- Seals one face of a sliding valve blade, 16 bar, watery sludge to 60 °C, no oil.
- Datum: the blade's seat-side face when shut; depths run away from the blade.
- The blade arrives sideways, round end first. Its edge has a 1.5 mm radius and a 20° lead, 1.8 mm deep at the bottom and running out up the sides: about 0.8 mm is left where the edge crosses the ring's sides. Pressure then moves it up to 0.3 mm toward the ring, where a hard stop takes the load.
- Around the ring: a hard ring of bore 88.2 from 0.3 to 2.8 deep, a housing bore of 88.5 from there to 7, and a groove 95 across from 7 to 9.
- Inside it: a steel sleeve, 83 outside, whose end is 1 mm deep.
- About 20 strokes a day; nothing may drag the ring out.
- Quantity: 1,500 a year.

EPDM suits hot water without oil. The ring is 10 mm long, so its lip stands 1 mm into the blade's path and is squeezed 1.3 mm at most; the 1.8 mm lead clears that at the blade's bottom. Where the edge crosses the ring's sides the lead is too shallow, but the edge's 1.5 mm radius still clears it, by 0.2 mm.

The lip is 88 outside and 2.5 thick, with 1.2 radii so that the blade rides over it. Rubber does not compress, it moves, so behind the lip I thin the wall to 1.7 mm at a waist 86.4 across. That leaves about 1 mm all round for the displaced rubber.

A foot 92 across and 2 mm thick sits in the housing groove, and the sleeve keeps it from folding inward, so the blade cannot pull the ring out.

It is compression moulded, with the parting at the foot so that no flash lies on the sealing lip. The 0.8 mm undercut at the waist strips out of the mould.

The part in CadQuery (millimetres):

```python
"""Seat ring. Its lip is toward z = 0. The datum, the shut blade's seat-side face, is at z = 1, and depths run toward +z. SEAT_Y is measured from the middle of the blade's thickness. The foot locks in the body's groove, and the waist between them leaves room for the squeezed rubber."""

import cadquery as cq

OUTLET_D = 83
SEAT_Y = 12.5
LIP_D = 88
LIP_L = 2.5
SEAT_WAIST_D = 86.4
SEAT_FOOT_D = 92
SEAT_FOOT_L = 2
SEAT_SQUEEZE = 1
SEAT_R = 1.2
BLADE_T = 7
BREAK = 0.5


def turned(*points):
    """A solid of revolution about z through (diameter, z) points."""
    return (
        cq.Workplane("XZ")
        .polyline([(d / 2, z) for d, z in points])
        .close()
        .revolve(360, (0, 0, 0), (0, 1, 0))
    )


length = SEAT_Y - BLADE_T / 2 + SEAT_SQUEEZE
waist, foot = LIP_L + (LIP_D - SEAT_WAIST_D) / 2, length - SEAT_FOOT_L
seat = (
    turned((OUTLET_D, 0), (LIP_D, 0), (LIP_D, LIP_L), (SEAT_WAIST_D, waist), (SEAT_WAIST_D, foot), (SEAT_FOOT_D, foot), (SEAT_FOOT_D, length), (OUTLET_D, length))
    .faces("<Z")
    .edges()
    .fillet(SEAT_R)
    .edges("%CIRCLE")
    .filter(lambda e: abs(2 * e.radius() - SEAT_WAIST_D) < 0.01)
    .fillet(BREAK)
)

result = seat
```
